Holder for one drone link's electronics, on a 25 mm carbon tube. Datum: a point on the tube's axis; x along the tube, y sideways, z up.

- Tube: 3.1 mm locating hole at x = -17 and a 26 × 12 mm wire slot at x = 12, both facing +y. The slot's edge must not chafe the wires.
- Link board above: 60 × 40 mm, holes 53 × 27 mm apart, centred on x = 0, underside at z = 22.
- Power board below: holes 33 × 33 mm apart, centred on x = -5.5, upper face at z = -33.
- Speed controller between tube and power board: 42 × 26 × 8 mm, 32 g, centred on x = -2; replaceable.
- Three 2.5 mm motor leads arrive in a swinging loop from -x and need an anchor below the tube.
- Free length: x = -40 to 34. Propeller blades sweep round the tube 64 mm from its axis.
- Nine a year; indoors.

Everything here is light, so the shape is about access and clearance. One sintered PA12 piece holds two boards and the controller, and its lowest point is 37 mm below the axis, well inside the blades' 64 mm.

A 31 mm sleeve, 62 mm long, is slit along its length and closed by two M3 screws in separate lugs. A locating screw at x = -17 fixes its angle, which matters because its 20 × 9 mm wire slot must lie inside the tube's larger one. The wires then rub on nylon.

Above, a 2.5 mm plate carries four posts for the link board. Below, a channel 26.6 mm wide takes the controller from underneath. Four more posts beside the channel reach down to the power board. Both sets have 1.7 mm pilots for tapping screws.

With lips under its sides, the controller couldn't be replaced on the finished link. It would have to slide 42 mm toward +x to leave them, and the next part on the tube, at x = 34, stops it after 15 mm. So the channel has no lips: it is open below to its full width, from x = -28.5 to the +x end. The controller comes out downward once the power board is off and the tie round the motor leads is cut, and foam tape on the channel's roof holds its 32 g. The leads at its -x end run over a strip left across the channel there, so they are first unplugged and drawn back through the opening above it: 8.3 mm high, for a motor plug 8 mm thick.

At the -x end a tab 8 mm wide hangs down, with a wider foot, so that a cable tie round the motor leads can't slip off.

The part in CadQuery (millimetres):

```python
"""Board holder. Carries the link board above the tube, the speed controller in a channel below it."""

import math
import cadquery as cq

TUBE_D = 25
SLIP = 0.3                                  # play of a printed bore on a tube
LOCATOR_SEAT = 19.5
LOCATOR_BOSS = 8
OUTLET_X = 169
GUARD_SLOT = (20, 9)
CLAMP_D = 33
PINCH_Y, PINCH_HALF, PINCH_EDGE, PINCH_SLIT, PINCH_NUT = 20, 6, 4.5, 2.4, 4.5
M3_CLEAR = 3.4
M3_NUT = 5.7
INSERT_D, INSERT_LENGTH = 4, 5
LEAD_IN = 0.4
BOARD_HOLDER_X, BOARD_HOLDER_LENGTH, BOARD_HOLDER_D, BOARD_HOLDER_SCREWS = 157, 62, 31, (-15, 21)
HOLDER_PLATE, HOLDER_TOP, POST_D, POST_TOP, POST_PILOT = 2.5, 16, 5.8, 22, 1.7
HOLDER_SCREW_X, HOLDER_LUG = 140, 14
ESC, ESC_Z = (42, 26, 8), -19               # the speed controller, held to the channel's roof by foam tape
TAB, TAB_END = (2.5, 8), -37                 # the motor's loop is tied to it
LINK_BOARD_HOLES = (53, 27)
POWER_X, POWER_Z, POWER_HOLES, POWER_HOLES_X = 161, -33, (33, 33), -9.5     # the power board hangs face down under the holder
DECK_PAD = 14
TIE_THICK = 1


def block(xs, ys, zs):
    """A box between two values of each of x, y and z."""
    size = [abs(b - a) for a, b in (xs, ys, zs)]
    return cq.Workplane("XY", origin=(min(xs), min(ys), min(zs))).box(*size, centered=False)


def both(size):
    """The two ends of a size that is centred on zero."""
    return -size / 2, size / 2


def tube_bore(length):
    """The bore for a link tube, with a lead-in at each end."""
    start, end = both(length)
    r = (TUBE_D + SLIP) / 2
    return (
        cq.Workplane("XY")
        .polyline([
            (start, 0), (start, r + LEAD_IN), (start + LEAD_IN, r),
            (end - LEAD_IN, r), (end, r + LEAD_IN), (end, 0),
        ])
        .close()
        .revolve(360, (0, 0, 0), (1, 0, 0))
    )


span, channel = both(BOARD_HOLDER_LENGTH), ESC[1] + 2 * SLIP
floor = ESC_Z - ESC[2] - HOLDER_PLATE
tab = (span[0], span[0] + TAB[0])

holder = (
    block(span, both(channel + 2 * HOLDER_PLATE), (floor, ESC_Z + HOLDER_PLATE))
    .edges("|X").fillet(2)
    .cut(block(span, both(channel), (ESC_Z - ESC[2] - SLIP, ESC_Z)))
    .cut(block((tab[1], span[1]), both(channel), (ESC_Z, floor)))       # no lips: the controller comes out downward
    .union(block(tab, both(TAB[1]), (floor, TAB_END)))
    .union(block(tab, both(TAB[1] + 2 * TIE_THICK), (TAB_END + 2, TAB_END)))
    .union(block(span, both(DECK_PAD), (ESC_Z + 1, HOLDER_TOP)))
    .union(block(span, both(CLAMP_D), (HOLDER_TOP - HOLDER_PLATE, HOLDER_TOP)))
    .union(
        cq.Workplane("YZ", origin=(span[0], 0, 0))
        .circle(BOARD_HOLDER_D / 2).extrude(BOARD_HOLDER_LENGTH)
    )
)

# posts of the link board
link_top = cq.Workplane("XY", origin=(0, 0, POST_TOP)).rarray(*LINK_BOARD_HOLES, 2, 2)
holder = (
    holder
    .union(link_top.circle(POST_D / 2).extrude(HOLDER_TOP - 1 - POST_TOP, combine=False))
    .cut(link_top.circle(POST_PILOT / 2).extrude(HOLDER_TOP - POST_TOP, combine=False))
)

# posts of the power board
power_foot = (
    cq.Workplane("XY", origin=(POWER_HOLES_X + POWER_X - BOARD_HOLDER_X, 0, POWER_Z))
    .rarray(*POWER_HOLES, 2, 2)
)
holder = (
    holder
    .union(power_foot.circle(POST_D / 2).extrude(ESC_Z - POWER_Z, combine=False))
    .cut(power_foot.circle(POST_PILOT / 2).extrude(POST_TOP - HOLDER_TOP, combine=False))
)

# clamp lugs, with screw holes and nut pockets
for x in BOARD_HOLDER_SCREWS:
    lug = block(
        (x - HOLDER_LUG / 2, x + HOLDER_LUG / 2),
        (-PINCH_Y - PINCH_EDGE, -TUBE_D / 2 - 1),
        both(2 * PINCH_HALF),
    )
    screw = (
        cq.Workplane("XY", origin=(x, -PINCH_Y, -PINCH_HALF))
        .circle(M3_CLEAR / 2).extrude(2 * PINCH_HALF)
    )
    nut = (
        cq.Workplane("XY", origin=(x, -PINCH_Y, PINCH_NUT))
        .polygon(6, 2 * M3_NUT / math.sqrt(3)).extrude(2 * PINCH_HALF)
    )
    holder = holder.union(lug).cut(screw).cut(nut)

holder = (
    holder
    .cut(block(span, (-BOARD_HOLDER_D, 0), both(PINCH_SLIT)))
    .cut(tube_bore(BOARD_HOLDER_LENGTH))
)

# a boss with an insert's hole, for a screw that points at the tube's axis
locator_x = HOLDER_SCREW_X - BOARD_HOLDER_X
boss_start = TUBE_D / 2 + 1
holder = (
    holder
    .union(
        cq.Workplane("ZX", origin=(locator_x, boss_start, 0))
        .circle(LOCATOR_BOSS / 2).extrude(LOCATOR_SEAT - boss_start)
    )
    .cut(
        cq.Workplane("ZX", origin=(locator_x, LOCATOR_SEAT, 0))
        .circle(INSERT_D / 2).extrude(-(INSERT_LENGTH + 0.5))
    )
    .cut(
        cq.Workplane("ZX", origin=(locator_x, 0, 0))
        .circle(M3_CLEAR / 2).extrude(LOCATOR_SEAT)
    )
)

# a slot along the tube, looking out through its wall
wire_slot = (
    cq.Workplane("ZX", origin=(OUTLET_X - BOARD_HOLDER_X, 0, 0))
    .slot2D(*GUARD_SLOT, 90).extrude(BOARD_HOLDER_D)
)

result = holder.cut(wire_slot)
```
